- Back body of a portable stereo: closes the speaker boxes and carries electronics and cells. 100,000 a year.
- Datum: middle of the set (x), seam with the front cabinet (y, rearward), table (z); mm.
- Front cabinet: screws at x, z = (±74, 166), (±45, 20), (±251, 131); an airtight seam, with a rebate 3.35 deep and a 2 thick foam strip on its floor.
- Upper cabinet: six screw towers end at z 146, at x, y = (±182, 208), (±192, 91), (±75, 59).
- Eight D cells, loaded from below: four columns 35.2 apart, axes at z 24.6, y 5 to 140.
- Main board at z 143. Transformer, 900 g, at x -128, y 187, z 148. Mains inlet at x -62; all mains parts stay left of x -40.
- Handle pins, 8 diameter, at y 81.5, z 178, need support from below.
- Power board at x 70 to 160, y 163 to 211, z 143. Headphone socket at x 168. Ferrite bar aerial at x 145, y 40, z 152. Telescopic aerial at x 196, y 250.
- Battery lid: two tabs at x ±20 enter the bay's front wall, and a barb catches in the partition behind the cells.
- Air: 3 litres for each side speaker, 8 for the woofer, sealed from the electronics, which need cooling air.
- Total mass 9.5 kg; 70 °C storage.

Mains parts sit inside, so the material is flame-retardant ABS. One injection moulding with 2.5 mm walls holds everything in line.

A tray above and a battery bay below are pressed into the hull, and the space left round them is the speakers' air. Top and bottom slides form both recesses. Their floors open out rearward by 0.6° so that the core between them can draw forward. Two inner walls divide the air into three boxes, and slots from the back core out their thick deep ends. Five 10 mm holes let leads into the boxes: three in the tray's front wall, one in its floor and one in the bay's ceiling. Polyurethane sealant must close all five once the leads are in, or the boxes leak.

At the seam a tongue 1.2 mm thick reaches 2 mm into the rebate and squeezes the foam by a third. Bosses reach 9 mm past the seam to take the front cabinet's screws.

In the tray, bosses meet the six towers, the boards and the transformer. A barrier stands at x -40, and the 2.5 mm air slots in the tray's rear wall all lie to its right. Two posts end 0.1 mm under the handle's pins. A grid of 1.5 mm ribs stiffens the floor.

The part in FreeCAD (millimetres):

```python
"""Rear cabinet. The seam lies at y 75 here, so every y is 75 more than in the brief."""

import FreeCAD as App
import Part
from FreeCAD import Vector
from math import acos, atan2, copysign, cos, radians, sin, tan, tau

SIDES = (1, -1)


def pair(*points):
    return [(s * x, *rest) for x, *rest in points for s in SIDES]


def mirrored(*half):
    return [*half, *((-u, v, r) for u, v, r in reversed(half) if u)]


def rect(u0, u1, v0, v1, r=0.5):
    return [(u1 - r, v0 + r, r), (u1 - r, v1 - r, r), (u0 + r, v1 - r, r), (u0 + r, v0 + r, r)]


WALL = 2.5
GAP = 0.3
SMALL, LARGE = 2.9, 3.5  # tapping screws
PILOT = {SMALL: 2.3, LARGE: 2.8}
BOSS = {SMALL: 6, LARGE: 7}
SEAM_Y = 75
BACK_Y = 328
BUMPER_Y = 336
BARREL = mirrored((202, 69, 35), (-60, 128, 301), (208, 175, 30))
BARREL_BACK = mirrored((195, 111, 41.5), (-64, 128, 301), (205, 172, 30))
BASE, BASE_BACK = rect(-192, 192, 2.3, 100, 10), rect(-168, 168, 5.3, 98, 14)
HOOD = mirrored((42, 195, 8), (42, 206, 8), (0, 80, 140))
JOINT_SCREWS, JOINT_Y = pair((74, 166), (45, 20), (251, 131)), 66
BUMPERS = (-204, 0, 204)
FALL = 0.6  # tray and battery bay open out rearward by this angle
TRAY, SLOT, RIM = (207, 79, 135), (221, 147, 168.7), (260, 147.6, 187)  # half width, front, floor
BAY, BAY_END = (72, 80, 55), 214.6
LOOM_HOLE, SPEAKER_HOLES, LOOM_D, LEAD_D = (0, 193), [(0, 166), *pair((150, 160))], 16, 10  # pass plugs of six and of two ways
BESIDE_BOX = [mirrored((204, 183.5, 3), (210.5, 201.9, -3.5), (240, 208.4, 3), (240, 240, 3)), rect(-32, 32, -10, 14, 3)]
CHAMBER = [(255, 195, 5), (113, 195, 5), (123, 83, 15), (142, 37, -15), (162, -15, 5), (255, -15, 5)]  # a side speaker's own three litres; the ports stay with the woofer
CORE_W, CORE_Y = 10, 245  # slots in the back core out the deep ends of the chambers' walls
LIP, LAP, TONGUE = 1, 2, 1.2  # at the seam the rear cabinet's tongue enters the front one's rebate
NOSE_DRAFT = 2
EAR_X = 243
EAR_FLARE = 8
SPEAKER = (174, 115)
PORT = (128, 29)
DECK = (206, 79, 297)
SKIRT_Z = 168.3
TOWERS, TOWER_Z = pair((182, 283), (192, 166), (75, 134)), 146
PIVOT_Y = 156.5
PIVOT_Z = 178
PIVOT_D = 8
AERIAL = (196, 325)
AERIAL_SCREW = (196, 311)
SLEEVE = (134, 156)
REAR_WALL_Y = DECK[2] + 1.5  # laps the upper cabinet's skirt
POWER_PLUG, VOLUME_PLUG = (-192, 68), (135, 68)
BOARD_Z = 143
MAIN_SCREWS = pair((59, 97), (59, 161), (59, 225))
POWER_SCREWS = [(75, 243), (75, 281), (155, 243), (155, 281)]
TRANSFORMER, TRANSFORMER_Z = (-128, 262), 148
TRANSFORMER_SCREWS = [(TRANSFORMER[0] + u, TRANSFORMER[1] + v) for u, v in ((38, -19), (38, 19), (-38, 19), (-38, -19))]
INLET, PHONES, SOCKET_TOP = (-62, 24, 16), (168, 10, 10), 167.5  # x, width, height
BARRIER_X, VENTS = -40, range(-32, 153, 8)  # the mains parts lie left of the barrier, the vents right of it
FLOOR_RIBS, FLOOR_RIB_Z = ((30, 90, 140), (115, 148, 181, 214, 243, 281)), 139
FERRITE = (145, 115, 152)
FERRITE_D = 10
CELL_D = 34.2
CELL_Z = 24.6
COLUMN = 35.2
CONTACT_Z = 46
CONTACT_REACH = 7
CONTACTS = [(s * COLUMN, BAY[1], 0) for s in SIDES] + [(k * 1.5 * COLUMN, BAY_END, 180) for k in (0, -1, 1)]
CRADLES = (100, 130, 162, 192)
HATCH_Z = 5.5
HATCH_TABS = (-20, 20)
BARB_Z = 26
CELL_WIRES, TRAY_WIRES = (64, 202), (75, 202)
PLANES = {
    "x": (Vector(1, 0, 0), App.Rotation(Vector(1, 1, 1), 120)),
    "y": (Vector(0, 1, 0), App.Rotation(Vector(1, 0, 0), 90)),
    "z": (Vector(0, 0, 1), App.Rotation()),
}


def belt(circles, inset=0):
    """The closed outline round a list of circles."""
    circles = [(Vector(u, v, 0), r - inset) for u, v, r in circles]
    if len(circles) == 1:
        return Part.Wire(Part.makeCircle(circles[0][1], circles[0][0]))
    ahead, edges = circles[1:] + circles[:1], []
    normals = [atan2((b - a).y, (b - a).x) - acos((p - q) / (b - a).Length) for (a, p), (b, q) in zip(circles, ahead)]
    on = lambda circle, angle: circle[0] + Vector(cos(angle), sin(angle), 0) * circle[1]
    for k, circle in enumerate(circles):
        a, b = normals[k - 1], normals[k]
        sweep = (b - a) % tau if circle[1] > 0 else -((a - b) % tau)
        edges += [
            Part.Arc(on(circle, a), on(circle, a + sweep / 2), on(circle, b)).toShape(),
            Part.LineSegment(on(circle, b), on(ahead[k], b)).toShape(),
        ]
    return Part.Wire(edges)


def skin(axis, *rows):
    """A loft along an axis through rows of (place, outline, inset)."""
    normal, turn = PLANES[axis]
    wires = []
    for at, outline, inset in rows:
        wire = belt(outline, inset)
        wire.Placement = App.Placement(normal * at, turn)
        wires.append(wire)
    return Part.makeLoft(wires, True, True)


def taper(axis, outline, a, b, draft=1, inset=0, over=0):
    """A drafted prism, full size at a and narrowing toward b; it runs on past a by over."""
    slope = tan(radians(draft))
    return skin(axis, (a - copysign(over, b - a), outline, inset - over * slope), (b, outline, inset + abs(b - a) * slope))


def peg(axis, u, v, d, a, b, draft=0):
    return taper(axis, [(u, v, d / 2)], a, b, draft)


def rib(axis, start, end, width, tip, root, draft=0.6):
    return taper(axis, [(*start, width / 2), (*end, width / 2)], tip, root, -draft)


def block(x0, x1, y0, y1, z0, z1):
    return Part.makeBox(x1 - x0, y1 - y0, z1 - z0, Vector(x0, y0, z0))


def soft(solid, end, radius):
    """Rounds the edges of the face at one end, such as Vector(0, 1, 0)."""
    face = max(solid.Faces, key=lambda f: f.CenterOfMass.dot(end))
    return solid.makeFillet(radius, face.Edges)


def both(solid):
    return [solid, solid.mirror(Vector(0, 0, 0), Vector(1, 0, 0))]


def pilots(axis, places):
    return [peg(axis, u, v, PILOT[size] + 0.1, tip, root, 0.55) for u, v, size, tip, root in places]


def bosses(body, axis, places):
    """Screw bosses (u, v, screw, tip, root), cored down to the wall."""
    pegs = [peg(axis, u, v, BOSS[size], tip, root, -0.6) for u, v, size, tip, root in places]
    return body.fuse(pegs).cut(pilots(axis, places))


def floor(recess, y, way=1):
    return recess[2] - way * (y - recess[1]) * tan(radians(FALL))


def face_outline(y):
    ear = EAR_FLARE * (y - 5) / (SEAM_Y - 5)
    return mirrored((54, 45, 40), (*PORT, -26.5), (*SPEAKER, 65), (240, 50, -26), (251 + ear, 92, 8), (205 + ear, 118, 60), (251 + ear, 144, 8), (238, 172, -18), (*SPEAKER, 65), (113, 206, -38), (0, 85, 126))


def nose_row(y, inset):
    return y, face_outline(y), inset - (y - 5) * tan(radians(NOSE_DRAFT))


def hood(a, b, inset):
    return taper("y", HOOD, a, b, 1, inset, inset)


def partitions(y):
    """The walls round the speakers' rooms that start at the seam and grow thicker toward y."""
    return [taper("y", outline, SEAM_Y, y, -0.5, -WALL).cut(taper("y", outline, SEAM_Y, y, 0.5)) for outline in BESIDE_BOX]


def dividers(tip, root, thickness, draft):
    """The two walls between the woofer's box and the side chambers."""
    wall = taper("y", CHAMBER, tip, root, -draft, -thickness / 2).cut(taper("y", CHAMBER, tip, root, draft, thickness / 2))
    return both(wall.common(block(0, 200, 0, BACK_Y, 0, 179.3)))


def box_mouth(inset, a, b):
    """A slice of the speakers' rooms at the seam."""
    outlines = nose_row(SEAM_Y, inset)[1:], (BARREL, inset), (BASE, inset)
    nose, barrel, base = [taper("y", outline, a, b, 0, more) for outline, more in outlines]
    walls = [taper("y", outline, a, b, 0, -inset) for outline in BESIDE_BOX]
    return nose.fuse([barrel, base]).cut(walls)


def recess(sizes, inset=0, way=1):
    """A pocket from above, or from below, that runs out through the back."""
    half, y, z = sizes
    plan = mirrored((half - 1.5, 1.5, 1.5), (half - 1.5 + 290 * tan(radians(FALL)), 291.5, 1.5))
    pocket = taper("z", plan, -way * inset, way * 130, -1 - FALL, -inset)
    pocket.Placement = App.Placement(Vector(0, y, z), App.Rotation(Vector(1, 0, 0), -way * FALL))
    return pocket


def rear_hull(inset):
    """Runs on past the seam."""
    back, rearward = BACK_Y - inset, Vector(0, 1, 0)
    barrel = soft(skin("y", (SEAM_Y - inset, BARREL, inset), (back, BARREL_BACK, inset)), rearward, 12 - inset)
    base = soft(skin("y", (SEAM_Y - inset, BASE, inset), (back - 3, BASE_BACK, inset)), rearward, 8 - inset)
    nose = taper("y", face_outline(SEAM_Y), SEAM_Y, SEAM_Y + 12 - inset, 15, nose_row(SEAM_Y, inset)[2], inset)
    bumpers = [soft(taper("y", rect(x - 18, x + 18, 88, 120, 10), back - 8, BUMPER_Y - inset, 5, inset), rearward, 4 - inset) for x in BUMPERS]
    return barrel.fuse(base).fuse([nose, hood(SEAM_Y, SEAM_Y + 10, inset)]).fuse(bumpers)


def rear_recesses(inset):
    """Battery bay, tray, handle slots, lowered rims and the chamfers along them."""
    plan = [(280, 58, 20), (280, 270, 20), (258.5, 270, 20), (261, 58, 20)]
    chamfers = both(skin("z", *((z, plan, -2.2 * z - 17 - 2.4 * inset) for z in (-11, 1))))
    for chamfer in chamfers:
        chamfer.Placement = App.Placement(Vector(0, SLOT[1], RIM[2]), App.Rotation(Vector(1, 0, 0), -FALL))
    return [recess(BAY, inset, -1), recess(TRAY, inset), recess(SLOT, inset), recess(RIM, inset), *chamfers]


def divider_cores(inset):
    span = BACK_Y + 1, CORE_Y - inset
    band = taper("y", CHAMBER, *span, 0.6, -CORE_W - inset).cut(taper("y", CHAMBER, *span, -0.6, 0.3 + inset / 2))
    return both(band.common(taper("y", rect(0, 200, 7.5, floor(TRAY, BACK_Y) - 2.2, 2), *span, 0.6, -2 * inset)))


def bay_partition():
    return rib("z", (-80, BAY_END + 1.6), (80, BAY_END + 1.6), 2.1, HATCH_Z + 2.1, 58).common(recess(BAY, 1, -1))


def cradles(tip, root):
    """Ribs across the battery bay, hollowed for the cells."""
    cells = [peg("y", (k - 1.5) * COLUMN, CELL_Z, CELL_D + 0.4, BAY[1], BAY_END) for k in range(4)]
    return [rib("z", (-70, y), (70, y), 1.2, tip, root).cut(cells) for y in CRADLES]


def tray_holes():
    return [peg("z", *TRAY_WIRES, LEAD_D, 128, 140, -3), peg("z", *CELL_WIRES, LEAD_D, 60, 50, -3)]


def lead_notches():
    """The leads of the front key boards drop into these as the top goes on"""
    return [taper("z", rect(x - 7, x + 7, SEAM_Y - 2, TRAY[1] + 2), 186, 230, -3) for x, _ in (POWER_PLUG, VOLUME_PLUG)]


def tray_ribs():
    """The grid that stiffens the floor, the transformer's cradle, the mains barrier, the ferrite bar's rests and the rear wall"""
    (xs, ys), (fx, fy, fz), root = FLOOR_RIBS, FERRITE, 125
    grid = [*(((s * x, 70), (s * x, ys[-2])) for x in xs for s in SIDES), *(((-220, y), (220, y)) for y in ys)]
    cradle = zip(TRANSFORMER_SCREWS, TRANSFORMER_SCREWS[1:] + TRANSFORMER_SCREWS[:1])
    bed = taper("x", [(fy + 0.5, fz + 20, FERRITE_D / 2), (fy - 0.5, fz + 20, FERRITE_D / 2), (fy, fz, FERRITE_D / 2 + 0.05)], 0, 200, 0)
    return (
        rib("z", (-220, REAR_WALL_Y), (220, REAR_WALL_Y), 2.2, SKIRT_Z + 4, root)
        .cut(both(taper("z", rect(190, 230, REAR_WALL_Y - 4, REAR_WALL_Y + 4), SKIRT_Z - GAP, 175, -5)))
        .fuse([rib("z", a, b, 1.5, FLOOR_RIB_Z, root) for a, b in grid])
        .fuse([rib("z", a, b, 2, TRANSFORMER_Z, root) for a, b in cradle])
        .fuse(rib("z", (BARRIER_X, ys[-2]), (BARRIER_X, REAR_WALL_Y), 1.6, SKIRT_Z - GAP, root))
        .fuse([rib("z", (fx + s * 30, fy - 8), (fx + s * 30, fy + 8), 2.2, fz + 4, root).cut(bed) for s in SIDES])
        .common(recess(TRAY, 1))
    )


def aerial_bore():
    return peg("z", *AERIAL, 7.6, *SLEEVE, -0.55)


def rear_posts():
    tray = (TOWERS, LARGE, TOWER_Z), (TRANSFORMER_SCREWS, LARGE, TRANSFORMER_Z), (MAIN_SCREWS + POWER_SCREWS, SMALL, BOARD_Z), ([AERIAL_SCREW], SMALL, SLEEVE[1])
    bay = [(x, y + CONTACT_REACH * cos(radians(turn))) for x, y, turn in CONTACTS]
    return [(x, y, size, z, floor(TRAY, y) - 0.6) for points, size, z in tray for x, y in points] + [(x, y, SMALL, CONTACT_Z, floor(BAY, y, -1) + 0.6) for x, y in bay]


wall_y, root = REAR_WALL_Y, floor(TRAY, REAR_WALL_Y) - 1
tongue = box_mouth(LIP + 0.2, SEAM_Y - LAP, SEAM_Y).cut(
    box_mouth(LIP + 0.2 + TONGUE, SEAM_Y - LAP, SEAM_Y).cut(dividers(SEAM_Y - LAP, SEAM_Y, TONGUE, 0))
)
inside = rear_hull(WALL).cut([*rear_recesses(WALL), *partitions(SEAM_Y + 2.6), *dividers(SEAM_Y, BACK_Y, TONGUE, 0.5), *divider_cores(WALL)])

cabinet = (
    rear_hull(0)
    .cut([*rear_recesses(0), *divider_cores(0)])
    .cut(inside)
    .fuse([tongue, *cradles(CELL_Z + 11, BAY[2] + 2.2), bay_partition(), tray_ribs()])
    # air inlets, and a slit for the aerial's wire
    .cut([rib("z", (x, wall_y - 4), (x, wall_y + 4), 2.5, FLOOR_RIB_Z + 1, 175) for x in (*VENTS, AERIAL[0])])
    .cut([taper("z", rect(x - w / 2 - 0.2, x + w / 2 + 0.2, wall_y - 4, wall_y + 4), SOCKET_TOP - h, 175, -0.6) for x, w, h in (INLET, PHONES)])
    # holds the aerial's post
    .fuse([soft(peg("z", *AERIAL, 12.5, SLEEVE[1], root - 0.7, -0.6), Vector(0, 0, -1), 1), rib("z", AERIAL_SCREW, AERIAL, 1.6, SLEEVE[1], root)])
    .fuse([rib("z", (s * 204.8, PIVOT_Y - 2), (s * 204.8, PIVOT_Y + 2), 2.6, PIVOT_Z - PIVOT_D / 2 - 0.1, floor(TRAY, PIVOT_Y) - 1) for s in SIDES])
)
cabinet = bosses(cabinet, "y", [(x, z, LARGE, JOINT_Y, SEAM_Y + (10 if abs(x) > EAR_X else 3)) for x, z in JOINT_SCREWS])
cabinet = bosses(cabinet, "z", rear_posts())

lead_holes = [peg("y", *hole, LEAD_D, SEAM_Y, TRAY[1] + 1) for hole in SPEAKER_HOLES]
tab_slots = [block(x - 8.3, x + 8.3, SEAM_Y, BAY[1] + 1, HATCH_Z, HATCH_Z + 2.3) for x in HATCH_TABS]
cabinet = (
    cabinet
    .cut([*tray_holes(), *lead_notches(), aerial_bore(), peg("y", *LOOM_HOLE, LOOM_D, SEAM_Y, TRAY[1] + 1), *lead_holes])
    .cut([*tab_slots, block(-11, 11, BAY_END - 1, BAY_END + 4, BARB_Z - 0.1, BARB_Z + 5)])
)

result = cabinet.removeSplitter()
Part.show(result)
```
